- Upright plate at the front end of a drone's battery bay. It carries the battery's socket behind, and the main contactor and power board in front.
- Datum: middle of the battery's underside; x sideways, z up.
- Held at four points: the ends of two plastic rails at (±81.2, -4.5), for 3.5 mm screws, and two M4 pillars at (±98, 120).
- Socket: M4 at (±26, 42). Its two 13 mm poles pass forward at (±10, 42), on a 38 x 18 mm boss that also passes through the plate.
- Contactor: M4 at (-7.5, 16) and (48.5, 16).
- Power board: M3 at (±48, 60) and (±48, 112), held 6 mm off.
- The hull's floor is at z -11.8.
- The 5.6 kg battery stops against the socket: 110 N forward at 2 g.
- 300 a year; every gram counts.

All the fixing points lie in one plane, so a flat laser-cut plate does the job without a bend. I take 5052-H32, 2 mm thick.

The load sits 46.5 mm above the lower fixings in a span of 124.5 mm, so 110 N gives about 3.2 N m. At the socket the plate is 180 mm wide, less the 40 mm pole window and two screw holes. That leaves about 87 mm³ of section and 37 MPa. Between the windows above it the stress reaches about 45 MPa. Sideways it is higher, because only the corners hold the plate: at the socket's screws, 26 mm from the middle, the moment is about 3.4 N m. The plate is 139 mm high there, less two windows and a screw hole, which leaves 61 mm or about 41 mm³, and 83 MPa. 5052-H32 yields at about 190 MPa, so that is still comfortable.

The outline is 180 mm wide at the foot and widens to 212 mm at the top, to reach the pillars. Its lower edge stays 0.5 mm off the floor. One window lets both poles through. Four more, between the fixing points, take out about 35 g. The board stands on four pressed-in standoffs, 8 mm long with the plate's thickness, in 4.2 mm holes, so nobody has to hold a nut behind the plate.

The part in FreeCAD (millimetres):

```python
"""Plug plate, in the aircraft's coordinates: the battery's underside is at z = 486, the plate's rear face at y = -122, and forward is -y."""

import math
import FreeCAD as App
import Part
from FreeCAD import Vector

SIDES = (1, -1)
keel_z = 473
skin = 1.2
rail_front = -122
rail_screw_x, rail_screw_z = 81.2, 481.5
plug_z, plug_pitch, plug_t, pillar_at = 528, 52, 2, (98, 606)
power_z = 572
power_holes = [(x, y) for x in (-48, 48) for y in (-26, 26)]
link_pitch = 26
pole_x = 10
return_x = 31
contactor_x, contactor_z, contactor_pitch = (pole_x + return_x) / 2, plug_z - link_pitch, 56


def whole(half):
    """A symmetric outline from its +x half."""
    return [*half, *[(-p[0], *p[1:]) for p in half[::-1]]]


def oblong(w, h, r, x=0, y=0):
    return [(x + i * w / 2, y + j * h / 2, r) for i, j in ((-1, -1), (1, -1), (1, 1), (-1, 1))]


def outline(points):
    """A face at the plate's rear through corners (x, z) or (x, z, radius)."""
    corners = [Vector(p[0], rail_front, p[1]) for p in points]
    ways = [(b - a).normalize() for a, b in zip(corners, corners[1:] + corners[:1])]
    ends, arcs = [], []
    for k, (corner, after) in enumerate(zip(corners, ways)):
        before = ways[k - 1]
        if len(points[k]) < 3:
            ends.append((corner, corner))
            arcs.append(None)
            continue
        r = points[k][2]
        half = before.getAngle(after) / 2
        start = corner - before * (r * math.tan(half))
        end = corner + after * (r * math.tan(half))
        middle = corner + (after - before).normalize() * (r / math.cos(half) - r)
        ends.append((start, end))
        arcs.append(Part.Arc(start, middle, end).toShape())
    edges = []
    for arc, a, b in zip(arcs, ends, ends[1:] + ends[:1]):
        if arc:
            edges.append(arc)
        edges.append(Part.LineSegment(a[1], b[0]).toShape())
    return Part.Face(Part.Wire(edges))


def through_y(x, z, d):
    return Part.makeCylinder(d / 2, 800, Vector(x, -400, z), Vector(0, 1, 0))


strap_z = keel_z + skin + 0.5


def plug_plate_plan():
    return whole([(90, strap_z, 3), (90, 540), (pillar_at[0] + 8, 590), (pillar_at[0] + 8, pillar_at[1] + 8, 6)])


plug_plate_holes = [*[(s * x, z, d) for s in SIDES for x, z, d in ((rail_screw_x, rail_screw_z, 3.9), (*pillar_at, 4.5), (plug_pitch / 2, plug_z, 4.5))],
                    *[(contactor_x + s * contactor_pitch / 2, contactor_z, 4.5) for s in SIDES], *[(x, power_z + z, 4.2) for x, z in power_holes]]
plug_plate_windows = [oblong(40, 20, 5, 0, plug_z), oblong(80, 46, 8, 0, power_z + 7), oblong(44, 30, 8, -44, contactor_z - 2), *[oblong(26, 34, 8, s * 71, power_z - 2) for s in SIDES]]


def make_plug_plate():
    forward = Vector(0, -plug_t, 0)
    plate = outline(plug_plate_plan()).extrude(forward)
    windows = [outline(window).extrude(forward) for window in plug_plate_windows]
    holes = [through_y(*hole) for hole in plug_plate_holes]
    return plate.cut(windows + holes)


result = make_plug_plate()
Part.show(result)
```
